A satellite receiver, 18 x 18 x 6.5 mm, lies on a round seat 33 mm across, its edge bevelled by 1 mm, on a drone's nose, and needs a lid that radio signals pass. M2 screws rise 3 mm above the seat at (±13, 0) from its centre, y pointing aft; the receiver's lead leaves at the back, through the seat at (0, 11.6). The lid also carries a clear disc, 14.6 mm across and 1 mm thick, over the receiver at (0, 2.2), and a coil antenna, 4 mm thick and 12 mm long, lying crosswise in the open at the front with its lead going down through the seat at (0, -11.6); 150 a year will do.

Radio signals rule out metal. PA12 powder printing makes the pockets from every side without tools.

The lid is 10 mm high and as wide as the seat, rounded at the sides and flat at front and back; its corners stand 2.4 mm out past the seat's edge. Its pocket, 19 mm wide and 7.5 mm deep, clears the receiver and runs on aft for the lead, where a small bulge thickens the wall behind it from 1.7 to 3.2 mm. At full width the pocket's two rear corners would lie 16.9 mm from the centre, but the seat's flat ends at 15.5 mm, so rain could get in there. The pocket therefore narrows to 9 mm aft of y = 10, which brings those corners in to 14.7 mm.

The clear disc lies in a recess 15.1 mm wide and 1 mm deep, on a ledge round an 11.6 mm opening. The coil lies in a trough along the top front edge, with 0.5 mm of play on its diameter and a 2.2 mm hole down for its lead. A lip 8 mm above the seat in front of the coil would thin to 0.4 mm at its top, too little for powder printing, so the lip ends at 7.2 mm, where it is 0.9 mm thick.

Two 3 mm holes, 5 mm deep, take heat-set M2 inserts, so the screws come from below and none shows on top.

The part in FreeCAD (millimetres):

```python
"""Pod cover."""

import FreeCAD as App
import Part
from FreeCAD import Vector

PRINTED_PLAY = 0.5


def both(*points):
    """Points on either side of the centre line."""
    return [(side * x, y) for x, y in points for side in (1, -1)]


POD_D = 33
POD_COVER_H = 10
POD_END, POD_HALF, POD_SCREWS = 10.5, 15.7, both((13, 0))
POD_WINDOW, POD_WINDOW_Y, GNSS_SIZE = (14.6, 1), 2.2, (18, 18, 6.5)
COIL_D = 4
COIL_L = 12
POD_COIL_Y = -13.2
COIL_LIP = 7.2  # height above the seat; a higher lip is too thin to print
LEAD_WAY = (9, 14)  # width, and how far aft it reaches; its corners stay on the seat's flat


def box(width, length, height, y, z):
    """A box centred on x = 0, with its low sides at y and z."""
    return Part.makeBox(width, length, height, Vector(-width / 2, y, z))


right_front, right_back = Vector(POD_END, -POD_HALF, 0), Vector(POD_END, POD_HALF, 0)
left_front, left_back = Vector(-POD_END, -POD_HALF, 0), Vector(-POD_END, POD_HALF, 0)
outline = Part.Wire([
    Part.Arc(right_front, Vector(POD_D / 2, 0, 0), right_back).toShape(),
    Part.LineSegment(right_back, left_back).toShape(),
    Part.Arc(left_back, Vector(-POD_D / 2, 0, 0), left_front).toShape(),
    Part.LineSegment(left_front, right_front).toShape(),
])
part = Part.Face(outline).extrude(Vector(0, 0, POD_COVER_H))
part = part.makeChamfer(1, [e for e in part.Edges if e.CenterOfMass.z > POD_COVER_H - 0.01])

# bulge over the receiver's lead
part = part.fuse(Part.makeCylinder(4.5, POD_COVER_H - 1.5, Vector(0, POD_HALF - 3, 0))).removeSplitter()

gnss_length = GNSS_SIZE[1] + 1.6
coil_length = COIL_L + 0.4
coil_width = COIL_D + 2.2
cuts = [
    box(GNSS_SIZE[0] + 1, gnss_length, GNSS_SIZE[2] + 1, 0.2 - gnss_length / 2, 0),
    box(*LEAD_WAY, GNSS_SIZE[2] + 1, 0, 0),
    Part.makeCylinder(POD_WINDOW[0] / 2 - 1.5, POD_COVER_H, Vector(0, POD_WINDOW_Y, 0)),
    Part.makeCylinder((POD_WINDOW[0] + PRINTED_PLAY) / 2, POD_WINDOW[1],
                      Vector(0, POD_WINDOW_Y, POD_COVER_H - POD_WINDOW[1])),
    box(coil_length, coil_width, COIL_D / 2, POD_COIL_Y - 1 - coil_width / 2, POD_COVER_H - COIL_D / 2),
    box(coil_length, COIL_D, COIL_D, POD_COIL_Y - COIL_D, COIL_LIP),  # lowers the lip in front of the coil
    Part.makeCylinder((COIL_D + PRINTED_PLAY) / 2, coil_length,
                      Vector(-coil_length / 2, POD_COIL_Y, POD_COVER_H - COIL_D / 2 + 0.5 + PRINTED_PLAY / 2),
                      Vector(1, 0, 0)),
    Part.makeCylinder(1.1, POD_COVER_H - 2, Vector(0, POD_COIL_Y + 1, 0)),
]
cuts += [Part.makeCylinder(1.5, 5, Vector(x, y, 0)) for x, y in POD_SCREWS]
for tool in cuts:
    part = part.cut(tool)

result = part.removeSplitter()
Part.show(result)
```
